Outermost conductor of a pressed stack in a 600 mm busway housing. It carries 630 A, and 30 kA for 1 s in a fault, starting from 95 °C and staying below 200 °C.

From mid-length (y) and the conductor's centre line inside the housing (outward is away from the stack):

- The joint's sprung contact plates take a tip 55 wide and 5 thick, ending at y ±425, centred 20 outward; they overlap it by 35.
- Inside the housing it lies flat against a cover and an insulated neighbour at 6 mm pitch.
- That neighbour steps 10 outward, from a bend at y ±326.
- A guard's edge stands 5 outward at y 300 to 303; beyond y 329 the guard's flat face is 33.5 outward.
- Wound film covers the straight part. It needs 17 mm of straight beyond each housing end, y ±300.
- Tape must follow the rest to 47 from the tip.

Yearly need: 2,000.

The contacts fix 55 x 5. With full round edges, which spare the film, that is 270 mm². In copper 30 kA for 1 s is 111 A/mm², which heats the bar by about 90 K to 185 °C. Aluminium of the same size would rise by more than twice that and pass 200.

I cut 5 mm hard-drawn bar and offset each end in two bends of 36 degrees. The first bend's corner lies 22 mm beyond the housing. With a centre-line radius of 12 the curve begins at 18 mm, so the film keeps its 17 mm of straight. The corner also comes 4 mm before the neighbour's, so this bar moves out of the way first. The radius lets tape lie down round both bends.

The second bend ends near y 353, which leaves over 70 mm of flat tip for the 35 mm contact. Both faces of each tip are bevelled 0.8 deep at 30 degrees, to lift the sprung plates. The bar is tinned for the contacts.

CAD program (build123d, mm):

```python
"""Neutral bar."""

from math import radians, tan
from build123d import *

HOUSING_L = 600
BAR_L = 850
BAR_W = 55
BAR_T = 5
BAR_LEAD_DEPTH = 0.8  # both faces of a tip are bevelled, to lift the splice plates
BAR_LEAD_ANGLE = 30  # between a bevel and the bar's face
BAR_BEND_R = 12  # centre line, wide enough for the tape to follow
FAN_PITCH = 16  # of the tips' undersides
FAN_START = {"outer": 26, "neutral": 22, "earth": 8}  # first bend, beyond the housing's end: each bar makes room for the next one inside it
FAN_ANGLE = {"outer": 22, "neutral": 36, "earth": 45}  # the middle bar is straight
TURN_T = 0.125  # a turn of class B polyester film, or a half-lapped pass of tape
FILM_TURNS = 4  # of a live bar's sleeve
END = HOUSING_L / 2
FILM_T = FILM_TURNS * TURN_T
STACK_PITCH = BAR_T + 2 * FILM_T
FAN_STEP = FAN_PITCH - STACK_PITCH
FAN_RISE = {"middle": 0, "outer": FAN_STEP, "neutral": 2 * FAN_STEP, "earth": 2 * FAN_STEP + FILM_T}
BAR_LEAD_IN = BAR_LEAD_DEPTH / tan(radians(BAR_LEAD_ANGLE))


def fan_knees(kind):
    """The two bends of a bar's centre line at its +y end; the middle bar has none."""
    if not FAN_RISE[kind]:
        return []
    root = END + FAN_START[kind]
    return [(root, 0), (root + FAN_RISE[kind] / tan(radians(FAN_ANGLE[kind])), FAN_RISE[kind])]


def fan_height(kind, y):
    """The height of a bar's centre line at a y on its straight middle or on a tip."""
    return FAN_RISE[kind] if abs(y) > END + FAN_START.get(kind, 0) else 0


def centre_line(kind, start, stop):
    """A bar's centre line between two values of y."""
    knees = sorted((end * y, z) for y, z in fan_knees(kind) for end in (-1, 1) if start < end * y < stop)
    points = [(start, fan_height(kind, start)), *knees, (stop, fan_height(kind, stop))]
    with BuildLine(Plane.YZ) as line:
        if knees:
            FilletPolyline(points, radius=BAR_BEND_R)
        else:
            Line(points)
    return line.wire()


def square_to(path):
    return Plane(path @ 0, x_dir=(1, 0, 0), z_dir=path % 0)


kind = "neutral"
thickness = BAR_T

tip, rise = BAR_L / 2, FAN_RISE[kind]
path = centre_line(kind, -tip, tip)
with BuildPart() as bar:
    with BuildSketch(square_to(path)):
        SlotOverall(BAR_W, thickness)
    sweep(path=path)
    with BuildSketch(Plane.YZ):
        for end in (-1, 1):
            for side in (-1, 1):
                face = rise + side * thickness / 2
                corners = [(end * (tip - BAR_LEAD_IN), face), (end * tip, face - side * BAR_LEAD_DEPTH), (end * tip, face)]
                Polygon(corners[:: end * side], align=None)
    extrude(amount=BAR_W, both=True, mode=Mode.SUBTRACT)

result = bar.part
```
